- Job: hold the foot of a marine battery on a boat's deck and anchor two upright hold-down rods.
- Datum: deck plane, under the battery's centre; x runs lengthwise.
- Battery: 260 x 173 mm, 25 kg. With the clamp it presses down with 750 N; it may push sideways with 400 N.
- Rods at x = ±150, y = 0: 7.94 mm over the thread. Each has a 12.7 mm collar whose upper face pulls upward at z = 12.4 with 250 N.
- Below each collar, from z = 9.9 down to 1.2, sits a hexagonal lock nut, 12.42 to 12.75 across flats. It must not turn under 1 Nm or drop out.
- Deck screws: four, 4.83 mm, with 12.7 mm washers; positions free.
- Room: 380 x 210 mm.
- Salt bilge water must drain from underneath; 15 ml of spilt acid must stay on top.
- 40,000 a year.

Acid, salt water and steady load point to glass-filled polypropylene. Injection moulding gives pocket, bosses and ribs in one piece.

The pocket is 265.5 x 175.5 mm and 11 mm deep; its walls lean out by 2°, and the gap round the case holds 19.5 ml on a level deck. The screw wells lie outside it, at x = ±147.5, y = ±51, close to the rods whose pull they take. They are 13 mm wide for the washers.

A 3 mm floor stands on honeycomb ribs that are 1.7 mm at the foot, thin enough to limit sink marks. Toward the skirt the ribs rise 1.2 mm off the deck, and four notches in the skirt let water out from there. Under the battery the ribs stand on the deck, where closed cells would drain only by seeping: about 40 cells of 3.7 ml could hold some 150 ml of salt water. So every rib under the battery has a notch in the middle of its foot, 6 mm wide and 1.2 mm high, and each cell opens to the next and out toward the skirt.

Each rod boss has a hexagonal pocket, 12.9 mm across flats at its top, that stops the nut from turning. Crush ribs narrow it to 12.3 mm there and grip the collar, so even the smallest nut stays in. The collar bears on about 60 mm²: 250 N gives 4.2 MPa. Above it are 8.1 mm of resin.

The part in build123d (millimetres):

```python
"""Base."""

from math import cos, radians, tan
from build123d import *

WALL, DRAFT, RIB_DRAFT, CREASE_R = 2.5, 2, 0.75, 2.5
ROD_X = 150
COLLAR_H = 2.5
NUT_AF = 12.7
NUT_SEAT = 9.9
BASE_PLAN = (164, 143.5, 95, 10)  # x of the bow, x and y of the corner, corner radius
BASE_H, BASE_CREASE = 20.5, 12.5
POCKET_L, POCKET_W, POCKET_R, FLOOR_Z, FLOOR_EDGE = 265.5, 175.5, 1, 9.5, 0.7
FLOOR_T = 3
BOSS_D, BOSS_Z, ROD_HOLE_D = 18.5, 2.5, 8.4
NUT_PLAY, CRUSH_GAP, CRUSH_D, CRUSH_LEAD = 0.2, 12.3, 1.2, 1.5  # crush ribs
SCREW_X, SCREW_Y, SCREW_HOLE_D, WELL_D, WELL_BOSS_D = 147.5, 51, 5.5, 13, 18  # for #10 pan-head screws and 1/2 in washers
WELL_FLOOR = 4
CELL_PITCH, CELL_REACH, RIB_T, NOTCH_W = 27.5, 7, 1.7, 6
EJECTOR_D, EJECTORS = 4, ((9.5, 0.5), (9.5, 1.5), (8.5, 2.5))  # pads where ribs meet: x in cell sides, y in pitches
DRAIN_X, DRAIN_W, DRAIN_H, LIP_STEP = 127, 12, 1.2, 0.5
SOLE_L, SOLE_W, SOLE_RAMP = 256, 160, 10  # where the ribs stand on the deck
SPRUE_D, SPRUE_Z, SPRUE_DRILL = 10, 3, 6  # the sprue is drilled off its stub, clear of the deck
UP = (Align.CENTER, Align.CENTER, Align.MIN)
RODS = [(-ROD_X, 0), (ROD_X, 0)]
SCREWS = [(i * SCREW_X, j * SCREW_Y) for i in (-1, 1) for j in (-1, 1)]
COLLAR_SEAT = NUT_SEAT + COLLAR_H


def level(z):
    return Plane.XY.offset(z)


def lean(height, angle=DRAFT):
    return height * tan(radians(angle))


def bowed(plan, inset):
    """The base's outline: straight sides, bowed ends."""
    bow, x, y, radius = plan
    with BuildSketch() as outline:
        with BuildLine():
            ThreePointArc((x, -y), (bow, 0), (x, y))
            Line((x, y), (-x, y))
            ThreePointArc((-x, y), (-bow, 0), (-x, -y))
            Line((-x, -y), (x, -y))
        make_face()
        fillet(outline.vertices(), radius)
        if inset:
            offset(amount=-inset)
    return outline.sketch


def skirted(crease, height, top, inset=0):
    """The base's drafted skirt, and the slope from its crease up to the rim."""
    with BuildPart() as body:
        for z in (0, crease):
            with BuildSketch(level(z)):
                add(bowed(BASE_PLAN, inset + lean(z)))
        with BuildSketch(level(height)):
            RectangleRounded(*top)
        loft(ruled=True)
        if not inset:
            fillet(body.edges().group_by(Axis.Z)[2], CREASE_R)
    return body.part


def honeycomb(pan):
    """The cells under the base: shallow under the floor, deep under the end flanges."""
    steps, under = range(-CELL_REACH, CELL_REACH + 1), FLOOR_Z - FLOOR_T
    centres = [(i * CELL_PITCH * cos(radians(30)), j * CELL_PITCH / 2) for i in steps for j in steps if (i + j) % 2 == 0]
    side = CELL_PITCH * tan(radians(30))
    ejectors = [(i * x * side, j * y * CELL_PITCH) for x, y in EJECTORS for i in (-1, 1) for j in (-1, 1)]
    with BuildPart() as cell:
        with BuildSketch():
            RegularPolygon((CELL_PITCH - RIB_T) / 2, 6, major_radius=False)
        extrude(amount=BASE_H, taper=RIB_DRAFT)
        # Notches in the feet of three ribs; the neighbouring cells notch the other three
        with PolarLocations(CELL_PITCH / 2, 3, 30, 180):
            Box(3 * RIB_T, NOTCH_W, DRAIN_H, align=UP)
    with BuildPart() as room:
        add(skirted(BASE_CREASE - WALL, BASE_H - FLOOR_T, (POCKET_L + 2 * WALL, POCKET_W + WALL, POCKET_R + WALL), WALL))
        with BuildSketch(level(BASE_H)):
            RectangleRounded(*pan)
        extrude(amount=under - BASE_H, taper=DRAFT, mode=Mode.SUBTRACT)
        with Locations((0, 0, BASE_CREASE)):
            Box(POCKET_L, 2 * POCKET_W, BASE_H, align=UP, mode=Mode.SUBTRACT)
        for places, d, z in ((SCREWS, WELL_BOSS_D, 0), (RODS, BOSS_D, BOSS_Z), (ejectors, EJECTOR_D, DRAIN_H), ([(0, 0)], SPRUE_D, SPRUE_Z)):
            with Locations((0, 0, z)), Locations(*places):
                Cone(d / 2, d / 2 + lean(BASE_H, RIB_DRAFT), BASE_H, align=UP, mode=Mode.SUBTRACT)
    with BuildPart() as cells:
        # Under the battery the ribs stand on the deck; toward the skirt they rise, and water runs round to the skirt's notches
        Box(2 * BASE_PLAN[0], 2 * BASE_PLAN[2], DRAIN_H, align=UP)
        for z, grow in ((0, 0), (DRAIN_H, 2 * SOLE_RAMP)):
            with BuildSketch(level(z)):
                Rectangle(SOLE_L + grow, SOLE_W + grow)
        loft(ruled=True, mode=Mode.SUBTRACT)
        with Locations(*centres):
            add(cell.part)
        add(room.part, mode=Mode.INTERSECT)
    return cells.part


rim = WALL + lean(BASE_H - FLOOR_Z)
pan = (POCKET_L + 2 * rim, POCKET_W + 2 * rim, POCKET_R + rim)
with BuildPart() as base:
    add(skirted(BASE_CREASE, BASE_H, pan))
    with Locations((0, 0, BASE_CREASE)), Locations(*RODS):
        Cone(BOSS_D / 2 + lean(BASE_H - BASE_CREASE), BOSS_D / 2, BASE_H - BASE_CREASE, align=UP)
    with BuildSketch(level(FLOOR_Z)):
        RectangleRounded(POCKET_L, POCKET_W, POCKET_R)
    extrude(amount=BASE_H, taper=-DRAFT, mode=Mode.SUBTRACT)
    fillet(base.edges().filter_by_position(Axis.Z, FLOOR_Z - 0.1, FLOOR_Z + 0.1), FLOOR_EDGE)
    add(honeycomb(pan), mode=Mode.SUBTRACT)
    with Locations((0, 0, SPRUE_Z)):
        Cone(SPRUE_DRILL / 2, 0.05, lean(SPRUE_DRILL / 2, 90 - 118 / 2), align=UP, mode=Mode.SUBTRACT)  # the drill's point
    # Screw wells
    with Locations((0, 0, WELL_FLOOR)), Locations(*SCREWS):
        Cone(WELL_D / 2, WELL_D / 2 + lean(BASE_H, RIB_DRAFT), BASE_H, align=UP, mode=Mode.SUBTRACT)
        Hole(SCREW_HOLE_D / 2)
    # Pockets for nut and collar, with a pointed crush rib on each flat
    with BuildSketch():
        with Locations(*RODS):
            RegularPolygon((NUT_AF + NUT_PLAY) / 2 + lean(COLLAR_SEAT, RIB_DRAFT), 6, major_radius=False)
    extrude(amount=COLLAR_SEAT, taper=RIB_DRAFT, mode=Mode.SUBTRACT)
    grip = COLLAR_SEAT - BOSS_Z - CRUSH_LEAD
    nose = CRUSH_D / 2 - lean(grip, RIB_DRAFT)
    with Locations((0, 0, BOSS_Z)), Locations(*RODS), PolarLocations((CRUSH_GAP + CRUSH_D) / 2, 6, 30):
        Cone(0.05, nose, CRUSH_LEAD, align=UP)
        with Locations((0, 0, CRUSH_LEAD)):
            Cone(nose, CRUSH_D / 2, grip, align=UP)
    with Locations((0, 0, COLLAR_SEAT)), Locations(*RODS):
        Cone(ROD_HOLE_D / 2, ROD_HOLE_D / 2 + lean(BASE_H, RIB_DRAFT), BASE_H, align=UP, mode=Mode.SUBTRACT)
    # The skirt stands on a set-back lip, with four drain notches
    with BuildSketch():
        add(bowed(BASE_PLAN, -WALL))
        add(bowed(BASE_PLAN, LIP_STEP), mode=Mode.SUBTRACT)
    extrude(amount=DRAIN_H, mode=Mode.SUBTRACT)
    with GridLocations(2 * DRAIN_X, 2 * BASE_PLAN[2], 2, 2):
        Box(DRAIN_W, 4 * WALL, DRAIN_H, align=UP, mode=Mode.SUBTRACT)

result = base.part
```
